A magnetic gripper lifts steel blanks with two poles. Each pole needs an end piece that touches the work, wears, and can be changed on site with a hex key.

The pole ends in a flat face 60 mm square, with two M8 threads 34 mm apart on its centreline, 15 mm deep. The two poles stand 12 mm apart, and nothing magnetic may bridge that gap. The piece must lead the pole's whole flux, about 1.65 T over its face, into the blank with as little loss as possible. Both pieces of a gripper have to end at one height.

It takes the landing on scaly, hot-rolled blanks of up to 35 kg, and up to 340 N sideways. Screws must not touch the blank, even after some wear. We fit 1,000 a year, plus spares.

Flux decides the material: soft mild steel carries 1.65 T easily, where a hardened steel would wear better but lose pull and stay magnetic. So the shoe is S235, and wear is met by changing it.

It keeps the pole's 60 mm square, which neither narrows the flux nor enters the 12 mm gap. Bright square bar comes at that size, so a piece is sawn off, faced and drilled, with no profile to mill. Both faces are ground: one for a joint to the pole without an air gap, the other so that a pair ends at one height.

The shoe is 18 mm thick. Two 9 mm holes on the pole's threads have counterbores 14 mm across and 10 deep. An M8 head is 8 mm high, so it starts 2 mm below the face, and that is the wear allowance. Under the head 8 mm of steel remains. The counterbores take 308 of the 3,600 mm² of face, which I accept for screws that come out from below.

CAD program (OpenSCAD, mm):

```openscad
// Pole shoe.

$fn = 96;

CLEAR_M8 = 9;
COUNTERBORE_M8 = 14;
COUNTERBORE_DEEP = 10;

POLE = 60;
SHOE_HIGH = 18;
SHOE_SCREWS = [for (side = [-1, 1]) [0, side * 17]];

eps = 0.01;

module screw_hole() {
    translate([0, 0, -eps])
        cylinder(d = CLEAR_M8, h = SHOE_HIGH + 1);
    // Counterbore
    translate([0, 0, -eps])
        cylinder(d = COUNTERBORE_M8, h = COUNTERBORE_DEEP + eps);
}

difference() {
    translate([-POLE / 2, -POLE / 2, 0])
        cube([POLE, POLE, SHOE_HIGH]);
    for (spot = SHOE_SCREWS)
        translate(spot)
            screw_hole();
}
```
